A walking robot of about 135 g stands on this foot, which must stay rigid on its leg.

- Datum: the leg's centreline where it meets the foot; x forward, in mm.
- The leg's end is flat, 21 long and 2.5 thick. Two tabs, 7.8 × 2.5, point down at x ±6.6.
- Between the tabs, a notch in the leg takes a 2 mm tapping screw from below, at x 0; its head is 3.5 wide.
- A rubber heel pad, 11 in diameter and 2 thick, sticks underneath, centred at x −7.8.
- The two legs' centre planes are 45 apart, and the feet pass each other.
- Worst loads, from a hand on the head while the other foot is lifted: 50 N up through the pad in mid-stride, and 41 N up at the toe's tip late in the step.
- Fitted by pupils without glue; dry tables; 40,000 a year.

The foot is flat and meets only flat neighbours, so it is laser-cut from 2.5 mm plywood.

Two slots, 7.7 × 2.4 mm, are 0.1 mm tight on the leg's tabs each way. A 2.3 mm hole between them lets the screw pass freely and pull the sole against the leg. There is 1.6 mm of wood between the hole and each slot.

The outline is two arcs joined by straight flanks: 9.2 mm radius at the toe and 7.6 mm at the heel, 36.8 mm long and 18.4 mm at its widest. That leaves over 26 mm between passing feet.

The heel reaches 14.6 mm behind the leg's centreline, so the pad lies wholly on wood, 0.5 mm clear of the screw's head. As drawn, the foot can work loose. The tabs take up all of the leg's end but the 5.4 mm between them, so it bears on the foot only to 2.7 mm from the centreline. In mid-stride the robot leans back 8° and stands on the pad's rear edge, 13.3 mm behind the centreline: 50 × (13.3 − 2.7) = 530 N mm, or up to 57 N of pull on the front tab, 9.3 mm from where the leg bears. On the toe it is 41 × (22.2 − 2.7) = 800 N mm, or up to 86 N on the rear tab. Only the tabs' grip and the screw resist this.

The leg's end must become 28 mm long, with its tabs where they are; the foot stays as it is. The leg then bears to 14 mm each way, beyond the pad's rear edge, and the 50 N no longer pulls on the tabs. The toe's load still does, by 41 × (22.2 − 14) = 336 N mm, or up to 16 N on the rear tab, 20.6 mm away. That grip is still to be tried on a first pair.

CAD program (CadQuery, mm):

```python
"""Foot. The origin is in the middle of its thickness, 1.25 mm below the datum; z points up."""

import math
import cadquery as cq

PLY = 2.5
PLY_MEASURED = 2.5  # 2.3 to 2.7, entered for each batch of sheet; it sets the slots' width and nothing else
TAB_GRIP = 0.1  # a tab is this much longer and thicker than its slot
SLOT_W = PLY_MEASURED - TAB_GRIP
SCREW_CLEAR = 2.3
ANKLE_W = 21
ANKLE_TAB = 7.8
TOE_X, TOE_R = 13, 9.2
HEEL_X, HEEL_R = -7, 7.6
ANKLE_TAB_X = (ANKLE_W - ANKLE_TAB) / 2


def polar(radius, angle):
    return radius * math.cos(math.radians(angle)), radius * math.sin(math.radians(angle))


def slot(length):
    """The slot, along x, that grips a tab of this length."""
    return cq.Workplane("XY").box(length - TAB_GRIP, SLOT_W, PLY)


flank = 90 + math.degrees(math.asin((TOE_R - HEEL_R) / (TOE_X - HEEL_X)))
toe = cq.Vector(TOE_X, 0) + cq.Vector(*polar(TOE_R, flank))
heel = cq.Vector(HEEL_X, 0) + cq.Vector(*polar(HEEL_R, flank))
foot = (
    cq.Workplane("XY")
    .moveTo(toe.x, -toe.y)
    .threePointArc((TOE_X + TOE_R, 0), (toe.x, toe.y))
    .lineTo(heel.x, heel.y)
    .threePointArc((HEEL_X - HEEL_R, 0), (heel.x, -heel.y))
    .close()
    .moveTo(0, 0)
    .circle(SCREW_CLEAR / 2)
    .extrude(PLY / 2, both=True)
)
for x in (-ANKLE_TAB_X, ANKLE_TAB_X):
    foot = foot.cut(slot(ANKLE_TAB).translate((x, 0, 0)))

result = foot
```
